A satellite receiver with a built-in compass, a disc 46 mm across weighing about 20 g, has to stand clear of the currents in a quadcopter's hub. The support rises from a flat plate 1.6 mm thick, which has two 3.2 mm holes 5.5 mm either side of the centre and free room 37 mm square round them. The compass disc must be at least 40 mm above the plate, and no more than 70. It is stuck on with a foam disc 24 mm across. Nothing magnetic or conducting is allowed near it; the yearly need is 500.

Non-magnetic, non-conducting, and only 500 a year: that is too few to spend a mould on, so I turn it from mahogany dowel. At 46 mm high it has 6 mm in hand over the least height.

The foot is 29 mm across, which fits the free room and gives a steady base. The body draws in to 24 mm at 17 mm up, which saves a little weight, then widens to a 30 mm head. The head's edge is rounded at 3 mm, so its flat is exactly 24 mm, the size of the foam disc.

Two 2.2 mm pilot holes, 14 mm deep, take 2.9 mm tapping screws from under the plate. A 13 mm screw enters the wood by 11.4 mm and doesn't reach the bottom. The screws should be non-magnetic stainless steel.

The model, in build123d:

```python
"""Mast."""

from build123d import *

MAST_H, MAST_FOOT_D, MAST_WAIST_D, MAST_HEAD_D = 46, 29, 24, 30
MAST_FOOT_H, MAST_WAIST_Z, MAST_HEAD_Z, MAST_EDGE_R = 2, 17, 30, 3
MAST_SCREW_X = 5.5
MAST_PILOT = 2.2
MAST_PILOT_L = 14
UP = (Align.CENTER, Align.CENTER, Align.MIN)
MAST_NECK_Z = (MAST_WAIST_Z + MAST_HEAD_Z) / 2
MAST_NECK_R = (MAST_WAIST_D + MAST_HEAD_D) / 4

with BuildPart() as mast:
    with BuildSketch(Plane.XZ) as profile:
        with BuildLine():
            Polyline((MAST_FOOT_D / 2, MAST_FOOT_H), (MAST_FOOT_D / 2, 0), (0, 0), (0, MAST_H), (MAST_HEAD_D / 2, MAST_H), (MAST_HEAD_D / 2, MAST_HEAD_Z))
            TangentArc((MAST_HEAD_D / 2, MAST_HEAD_Z), (MAST_NECK_R, MAST_NECK_Z), tangent=(0, -1))
            TangentArc((MAST_WAIST_D / 2, MAST_WAIST_Z), (MAST_NECK_R, MAST_NECK_Z), tangent=(0, 1))
            TangentArc((MAST_WAIST_D / 2, MAST_WAIST_Z), (MAST_FOOT_D / 2, MAST_FOOT_H), tangent=(0, -1))
        make_face()
        fillet(profile.vertices().group_by(Axis.Y)[-1].sort_by(Axis.X)[-1], MAST_EDGE_R)
    revolve(axis=Axis.Z)
    with Locations((MAST_SCREW_X, 0), (-MAST_SCREW_X, 0)):
        Cylinder(MAST_PILOT / 2, MAST_PILOT_L, align=UP, mode=Mode.SUBTRACT)

result = mast.part
```
